Drive-end shield of a servo motor: it mounts the motor and holds the front bearing and shaft seal. Datum: mounting face, z toward the motor.

- Machine side, IEC FF165: 130 mm spigot, 3.5 mm forward; four 12 mm holes on 165 mm at 45°.
- Bearing 72 mm outside, z = 17 to 34, fitted from behind. A 92 mm clamp plate presses on its rear face, with four M4 screws on 81 mm at 45°.
- Seal 72 mm outside, z = 2 to 12, fitted from the front. A shaft clip 44 mm across turns at z = 15.5 to 17.
- Body: end face at z = 15, bore 130 mm, M5 threads at (±63.5, ±38) and (±38, ±63.5). The joint takes a 2 mm O-ring.
- Coils begin at z = 56. Stay within a 160 mm square.
- Loads: 890 N radial and 500 N forward at the bearing; 38 Nm.
- IP65; 4,000 a year.

A gravity die casting in A356 suits 4,000 a year and can be heat treated for the bearing load. The plate is a 142 mm square with 11 mm ears.

Seal and bearing have the same outside diameter, so their seats lie on either side of one 5 mm shoulder. Its 64 mm bore clears the shaft clip. The hub ends at z = 33.8, 0.2 mm short of the bearing's face, so that the clamp plate bears on the ring and not on the hub.

Between hub and register the casting is hollowed from z = 7 and stiffened by six 5 mm ribs, which keeps the walls even. The register's groove is 126.8 mm across and squeezes the O-ring by 20%. Register and bearing seat are turned in one chucking to keep them concentric. Pockets 7 mm deep sink the M5 heads below the mounting face.

Left sharp, the machined edges that lie open to the hand would cut whoever handles the part. They have a 0.3 mm chamfer: the outlines of the mounting face, the ears and the joint face, the rim of the spigot's recess, and the mouths of the pockets and bolt holes.

The model, in build123d:

```python
"""Front flange."""

from math import radians, tan
from build123d import *

FRAME, CORNER = 142, 8
SPIGOT_D, SPIGOT_H = 130, 3.5
BOLT_CIRCLE, BOLT_D = 165, 12
EAR_T, FLANGE_T = 11, 15
RECESS_D, RECESS_FLOOR_D, RECESS_Z = 123, 120, 1
POCKET_W, POCKET_DEPTH, RELIEF_R = 11.5, 7, 3.5
HALF, BREAK = FRAME / 2, 0.5
EDGE_BREAK = 0.3  # chamfer on the cut edges that lie open to the hand
PANEL_W = 88
WAIST_D = 141
PORT_OUT, PORT_ACROSS = 63.5, 38
BORE_D = 130
PORT_PLACES = [Rot(0, 0, a) * Pos(PORT_OUT, s * PORT_ACROSS) for a in (0, 180, 90, 270) for s in (1, -1)]
REGISTER_D, REGISTER_L, REGISTER_BORE_D, LEAD_IN = BORE_D - 0.04, 8, 118, 1.5
O_GROOVE_D = 126.8
O_GROOVE_W = 2.65
O_GROOVE_Z = 2.35
RIBS = 6
RIB_T = 5
CAST_R = 3
DRAFT = 2
LEAN = tan(radians(DRAFT))
SEAL_D = 72
SEAL_Z = 2
SEAL_W = 10
SEAL_LEAD_IN = 2
FRONT_BEARING = (35, 46.8, 72, 17)
FRONT_BEARING_Z, FRONT_HUB_D, FRONT_WEB_Z, FRONT_LIP_D = 17, 92, 7, 64
FRONT_SHOULDER_Z = FRONT_BEARING_Z + FRONT_BEARING[3]
RETAINER_CIRCLE = 81
RETAINER_NIP = 0.2
FRONT_HUB_Z = FRONT_SHOULDER_Z - RETAINER_NIP
RETAINER_SCREWS = PolarLocations(RETAINER_CIRCLE / 2, 4, 45).locations
PITCH, CLEAR = {3: 0.5, 4: 0.7, 5: 0.8, 8: 1.25}, {3: 3.4, 4: 4.5, 5: 5.5}
TAPPED = {3: (8, 9), 4: (11, 13), 8: (20, 24)}
CORE_D = {d: round(d - p + 0.01, 1) for d, p in PITCH.items()}
UP = (Align.CENTER, Align.CENTER, Align.MIN)


def section(*points):
    """A half section through (radius, z) points, to be revolved about z."""
    return Plane.XZ * Face(Wire.make_polygon(points))


def tapped_hole(d):
    """A blind tapped hole that runs down from z = 0."""
    (thread, drilled), r = TAPPED[d], CORE_D[d] / 2
    return Solid.revolve(section((0, 0), (d / 2, 0), (d / 2, -thread), (r, -thread), (r, -drilled), (0, -drilled - 0.6 * r)), 360, Axis.Z)


def body_outline(inner_r):
    """Four flat panels round a circular waist, which leaves room for the mounting bolts."""
    with BuildSketch() as s:
        Circle(WAIST_D / 2)
        Rectangle(FRAME, PANEL_W)
        Rectangle(PANEL_W, FRAME)
        fillet([v for v in s.vertices() if max(abs(v.X), abs(v.Y)) < HALF - 1], inner_r)
        fillet([v for v in s.vertices() if max(abs(v.X), abs(v.Y)) > HALF - 0.1], 1)
    return s.sketch


def register(z, way):
    """The register's outside, from the joint face at z to its tip."""
    r, root, far = REGISTER_D / 2, O_GROOVE_D / 2, O_GROOVE_Z + O_GROOVE_W
    points = [(r, 0), (r, O_GROOVE_Z), (root, O_GROOVE_Z), (root, far), (r, far), (r, REGISTER_L - LEAD_IN), (r - BREAK, REGISTER_L)]
    return [(radius, z + way * along) for radius, along in points]


def ribbed_hollow(hub_d, rib_h, depth=35):
    """The cast room between a bearing hub and the register: its floor is z = 0."""
    with BuildPart() as p:
        hub, ring, lean = hub_d / 2, REGISTER_BORE_D / 2, depth * LEAN
        revolve(section((hub, 0), (ring, 0), (ring + lean, depth), (hub - lean, depth)), Axis.Z)
        with BuildSketch(), PolarLocations((hub + ring) / 2, RIBS, 90):
            Rectangle(ring - hub + 6, RIB_T)
        extrude(amount=rib_h, taper=DRAFT, mode=Mode.SUBTRACT)
        fillet([e for e in p.edges() if e.center().Z < rib_h - 1], CAST_R / 2)
    return p.part


def flange_hollow():
    return Pos(0, 0, FRONT_WEB_Z) * ribbed_hollow(FRONT_HUB_D, FLANGE_T + REGISTER_L - FRONT_WEB_Z - 2)


seal, lip, seat, spigot = SEAL_D / 2, FRONT_LIP_D / 2, FRONT_BEARING[2] / 2, SPIGOT_D / 2
with BuildPart() as p:
    with BuildSketch() as s:
        Rectangle(FRAME, FRAME)
        chamfer(s.vertices(), CORNER)
    extrude(amount=EAR_T)
    with PolarLocations(BOLT_CIRCLE / 2, 4, 45):
        Hole(BOLT_D / 2)
    chamfer(p.edges().group_by(Axis.Z)[-1], EDGE_BREAK)  # backs of the ears
    extrude(body_outline(RELIEF_R), amount=FLANGE_T)
    with BuildSketch(), Locations(PORT_PLACES), Locations((POCKET_W / 2, 0)):
        SlotCenterToCenter(POCKET_W, POCKET_W)
    extrude(amount=POCKET_DEPTH, mode=Mode.SUBTRACT)
    # Edges of the mounting face and the joint face, and of the pockets where they open to the sides
    levels = p.edges().group_by(Axis.Z)
    sides = [e for e in p.edges() if 0.01 < e.center().Z < POCKET_DEPTH + 0.01
             and max(abs(e.center().X), abs(e.center().Y)) > HALF - 0.01 and min(abs(e.center().X), abs(e.center().Y)) < PANEL_W / 2]
    chamfer([*levels[0], *levels[-1], *sides], EDGE_BREAK)
    revolve(section((0, -SPIGOT_H), (spigot - BREAK, -SPIGOT_H), (spigot, BREAK - SPIGOT_H), (spigot, 0),
                    *register(FLANGE_T, 1), (0, FLANGE_T + REGISTER_L)), Axis.Z)
    Cylinder(FRONT_HUB_D / 2 + 1, FRONT_HUB_Z, align=UP)
    add(flange_hollow(), mode=Mode.SUBTRACT)
    # Recess, then the seats of seal and bearing, one on each side of a shoulder
    revolve(section((0, -SPIGOT_H), (RECESS_D / 2 + EDGE_BREAK, -SPIGOT_H), (RECESS_D / 2, EDGE_BREAK - SPIGOT_H),
                    (RECESS_FLOOR_D / 2, RECESS_Z), (seal + SEAL_LEAD_IN / 3, RECESS_Z),
                    (seal, RECESS_Z + SEAL_LEAD_IN), (seal, SEAL_Z + SEAL_W), (lip, SEAL_Z + SEAL_W), (lip, FRONT_BEARING_Z), (seat, FRONT_BEARING_Z),
                    (seat, FRONT_HUB_Z - BREAK), (seat + BREAK, FRONT_HUB_Z), (0, FRONT_HUB_Z)), Axis.Z, mode=Mode.SUBTRACT)
    with Locations((0, 0, FRONT_HUB_Z)), Locations(RETAINER_SCREWS):
        add(tapped_hole(4), mode=Mode.SUBTRACT)
    with Locations(PORT_PLACES):
        Hole(CLEAR[5] / 2)

result = p.part
```
